- Job: enclose a small contactor's mechanism and close against its insulating base, IP54.
- Datum: centre of the base flange's underside; depths run into the enclosure.
- Flange: 67 x 28 mm, corners R2.5; the outside should follow it.
- Spigot under the flange: 62 x 25.6 mm, 1.5 mm deep. Sealant fills the space round it.
- Mechanism: 26.1 mm across its widest points, 42.5 mm deep. Magnet poles reach 12 mm either side of centre, and stray flux must not be bridged.
- Fixing points: two M2 countersunk screws, heads 3.8 mm, flush outside. Their tapped metal tabs face outwards at 32.39 mm from centre, 3.5 mm deep, 8.5 mm left of the centreline as you face either end with the base on top. Varnish seals the heads.
- Liner: 0.1 mm polyester film, varnished to the can's floor and long walls, insulates it from the live parts.
- Shock: 75 g. Quantity: 20,000 a year.

The poles come within 1.4 mm of the side walls, so a steel can would offer the flux a path round the working gaps. Aluminium 3003 does not. Annealed sheet draws well and work-hardens to about H14.

The can is 43.3 mm deep and only 28 mm wide, so it is drawn in stages. The 0.61 mm wall has 2.5 mm vertical corners and a 2 mm bottom radius. Inside it measures 65.8 x 26.8 mm, leaving 0.59 mm for sealant at the sides and 1.89 mm at the ends. The rim stops 0.2 mm below the flange, so the screws alone set the can's depth.

A 0.61 mm wall cannot sink an M2 head. Each hole is therefore dimpled 0.4 mm inwards, giving depth for a 4.4 mm countersink. The dimple stops 0.1 mm short of the tab, so the can slides on freely. Holes are pierced and dimpled after drawing, which would distort them.

The model, in FreeCAD:

```python
"""Can, closed end down: the origin is the middle of that end's outside, and the flange's underside, from which the brief counts depths, lies at z = 43.5."""

import FreeCAD as App
import Part
from FreeCAD import Vector

LENGTH, WIDTH, CAN_H, BOTTOM_R, CAN_SCREW_Z = 67, 28, 43.3, 2, 40
CORNER_R = 2.5  # four walls, for the draw
CAN_T = 0.61
CAN_HOLE_D = 2.4
CAN_SINK_D = 4.4
DIMPLE_D = 4.1
DIMPLE_H = 0.4
STUD_Y = 8.5
# each screw's point on the outside and its direction inwards
CAN_SCREWS = [(Vector(s * LENGTH / 2, -s * STUD_Y, CAN_SCREW_Z), Vector(-s, 0, 0)) for s in (-1, 1)]


def can_form(inset, top=CAN_H):
    """The can's outside as a solid or, inset by its wall, its inside."""
    form = Part.makeBox(
        LENGTH - 2 * inset,
        WIDTH - 2 * inset,
        top - inset,
        Vector(inset - LENGTH / 2, inset - WIDTH / 2, inset),
    )
    uprights = [e for e in form.Edges if e.BoundBox.ZLength > 1]
    form = form.makeFillet(CORNER_R - inset, uprights)
    bottom = [e for e in form.Edges if e.CenterOfMass.z < inset + 0.01]
    return form.makeFillet(BOTTOM_R - inset, bottom)


can = can_form(0).cut(can_form(CAN_T))

# dimples take the ISO 2009 M2 heads flush
for point, inward in CAN_SCREWS:
    dimple = Part.makeCone(
        DIMPLE_D / 2 + DIMPLE_H, DIMPLE_D / 2, DIMPLE_H, point + inward * CAN_T, inward
    )
    can = can.fuse(dimple).removeSplitter()

for point, inward in CAN_SCREWS:
    can = can.cut(Part.makeCone(CAN_SINK_D / 2, 0, CAN_SINK_D / 2, point, inward))
    can = can.cut(Part.makeCylinder(CAN_HOLE_D / 2, 2, point, inward))

result = can.removeSplitter()
Part.show(result)
```
